An incubator's inner door carries four small glass doors, one above the other. Design its frame.

Datum: the frame's centre; x to the right, z up, depth forward from the face that meets the chamber seal.

- Chamber seal: a silicone lip touching on a rectangle of 525 x 621 mm, centred at x -6.
- Panes: 500 x 132 mm, at x 0, z ±76 and ±228. A silicone strip pushed over the edge of each opening seals it.
- Pane hinges: three M4 studs each, at x 263.5, at the pane's centre and 44 mm above and below.
- Pivots: 6 mm pins at x 266, depth 9.5. Their collars are 658.5 mm apart.
- Latch: two 3.9 mm rivet stems in the left edge at z ±45, depth 10.
- A 6.35 mm gas port at the centre.
- Stiffeners: three channels of 1.5 mm 304, 20 mm high, 488 mm long and 14 mm deep, welded to the chamber side at z 0 and ±152.
- The outer door's lining is at depth 32.8.
- The complete door weighs 8 kg. Humid, ethanol, 130 °C.
- 800 a year.

Pivots and latch both act about 10 mm ahead of the seal, so a flat plate won't do; the edges must turn forward. The frame is a tray of 1.5 mm 304, 548 x 658 mm, with walls 17 mm deep all round. The walls take the 6.3 mm pivot holes and the rivets, and stiffen the rim against the seal.

The height leaves 0.5 mm of play between the collars. On the left, the seal's line is only 5.5 mm from the edge, still on flat metal inside the bend.

The windows are 486 x 121 mm, so each pane overlaps by 7 mm at its ends and 5.5 mm above and below. Strips 31 mm high remain between them. Alone, a flat strip would bow by some 5 mm under a 20 N pull at the gas port; the channels welded behind them prevent that. Corners of 33 mm radius let the sealing strip follow without kinking.

One laser-cut blank gives all the holes in its face. Four bends, welded corners and polishing finish it.

The model, in CadQuery:

```python
"""Inner frame.

Its centre is at x = z = 0. Forward is -y, and the face that meets the chamber seal lies at y = -8.
PIVOT_X and KNUCKLE_X count from the chamber's centre, 6 mm to the left of the frame's.
"""

import cadquery as cq

T = 1.5
SEAM = 0.3
INNER_W, INNER_H, INNER_X, INNER_Y, INNER_D = 548, 658, 6, -8, 17
PIVOT_X = 272
PIVOT_Y = -17.5
WINDOW, WINDOW_R, WINDOW_ZS = (486, 121), 33, [152 * (1.5 - k) for k in range(4)]
KNUCKLE_X = 260
LEAF_STUDS = [(9.5, z) for z in (-44, 0, 44)]
RIVET_Y = -18
RIVET_ZS = (-45, 45)


def channel(plane, width, length):
    """Sheet bent up square along both sides, by its outside width."""
    a = width / 2
    return (
        cq.Workplane(plane)
        .moveTo(-a, INNER_D)
        .vLineTo(2 * T)
        .tangentArcPoint((2 * T, -2 * T))
        .hLineTo(a - 2 * T)
        .tangentArcPoint((2 * T, 2 * T))
        .vLineTo(INNER_D)
        .hLine(-T)
        .vLineTo(2 * T)
        .tangentArcPoint((-T, -T))
        .hLineTo(-a + 2 * T)
        .tangentArcPoint((-T, T))
        .vLineTo(INNER_D)
        .close()
        .extrude(length / 2, both=True)
    )


# A folded tray, lying on its floor with the walls up
a, b = INNER_W / 2, INNER_H / 2
frame = channel("XZ", INNER_W, INNER_H - 4 * T).union(channel("YZ", INNER_H, INNER_W - 4 * T))

# The walls run on to the corners, with a seam between them
wall_h = INNER_D - 2 * T
wall_z = 2 * T + wall_h / 2
for sx in (-1, 1):
    for sy in (-1, 1):
        side = cq.Workplane("XY").box(T, 2 * T, wall_h).translate((sx * (a - T / 2), sy * (b - T), wall_z))
        end = (
            cq.Workplane("XY")
            .box(T - SEAM, T, wall_h)
            .translate((sx * (a - 1.5 * T - SEAM / 2), sy * (b - T / 2), wall_z))
        )
        frame = frame.union(side).union(end)

# Stand the tray up, with its walls towards -y
frame = frame.rotate((0, 0, 0), (1, 0, 0), 90).translate((0, INNER_Y, 0))

# Windows
for z in WINDOW_ZS:
    window = cq.Workplane("XZ", origin=(0, 0, z)).rect(*WINDOW).extrude(12).edges("|Y").fillet(WINDOW_R)
    frame = frame.cut(window)

# Hinge leaf studs and the middle hole
studs = [(KNUCKLE_X + x - INNER_X, z + v) for z in WINDOW_ZS for x, v in LEAF_STUDS]
frame = frame.cut(cq.Workplane("XZ").pushPoints(studs).circle(4 / 2).extrude(12))
frame = frame.cut(cq.Workplane("XZ").circle(6.5 / 2).extrude(12))

# Pivots, through both end walls
pivots = cq.Workplane("XY").moveTo(PIVOT_X - INNER_X, PIVOT_Y).circle(6.3 / 2).extrude(INNER_H, both=True)
frame = frame.cut(pivots)

# Rivets, through the wall at -x
rivets = (
    cq.Workplane("YZ", origin=(-INNER_W / 2, 0, 0))
    .pushPoints([(RIVET_Y, z) for z in RIVET_ZS])
    .circle(4 / 2)
    .extrude(6, both=True)
)
result = frame.cut(rivets)
```
